A fabric strip on steel slats closes a long slot in a machine's deck, and each of its edges slides on one of these. The datum is on the slot's centre line, midway between two end supports, which is 12.5 mm in front of the middle of the slot's length. The line of support is 50 mm to the side. A column that travels along the slot reaches 43 mm to that side. The strip's underside is 40 mm above two end supports, which run from 650 to 690 mm either way along the slot and have M5 screws coming up at 663 mm, 10 mm long above the support. Past each end the strip runs down to the top of a spring roller, whose axis is 702 mm from the datum and 21 mm below the strip's underside; the roll is 27 to 40 mm across. A hand may press on the strip with 50 N, and it should give by less than 1 mm. The yearly number is 240, four to a machine.

This is a beam 1.3 m long with a smooth top edge. A 40 × 10 mm flat bar of 6061 set on edge fills the height between supports and strip, so it only has to be sawn to length, rounded at the ends, drilled and tapped.

Pressed with 50 N in the middle, it bends by 50 × 1,326³ / (48 × 69,000 × 53,333) = 0.66 mm. Its own weight adds 0.12 mm, which is there from the start.

The thickness is held down by the column: with 10 mm, the inner face lies 45 mm from the middle and clears the column by 2 mm. Extruded bar may be bowed by 1.5 mm in a metre, which makes 2 mm here and would use all of that, so a bowed bar is turned end for end until it bows away from the column. The bar is 1,356 mm long, so each end rests on 28 mm of its support, and the M5 threads sit 15 mm from the ends. They are 15 mm deep, more than the screws use. The bar is left bare.

The top corner of each end has a radius of 5 mm. With square ends, the strip would come up from its roller at as much as 18° and be dragged over a sharp sawn corner at every stroke.

The model, in OpenSCAD:

```openscad
// Strip track. The origin is in the middle of its underside, 50 mm to the side of the slot's centre line.

$fn = 96;

eps = 0.01;
TAP = 5;
TAP_DEPTH = 15;
ROLLER_Y = 702;
TRACK = 10;
TRACK_HEIGHT = 40;
TRACK_Y = 678;
TRACK_ROUND = 5;  // the strip bends over the top corner of each end
TRACK_HOLE_Y = ROLLER_Y - TRACK_Y + 15;  // screws at one end of the slot, measured from the middle of the roller's axis

module profile() {
    hull() {
        translate([-TRACK_Y, 0])
            square([2 * TRACK_Y, TRACK_HEIGHT - TRACK_ROUND]);
        for (side = [-1, 1])
            translate([side * (TRACK_Y - TRACK_ROUND), TRACK_HEIGHT - TRACK_ROUND])
                circle(r = TRACK_ROUND);
    }
}

module track() {
    difference() {
        rotate([90, 0, 90])
            linear_extrude(height = TRACK, center = true)
                profile();
        for (side = [-1, 1])
            translate([0, side * (ROLLER_Y - TRACK_HOLE_Y), -eps])
                cylinder(d = TAP, h = TAP_DEPTH + eps);
    }
}

track();
```
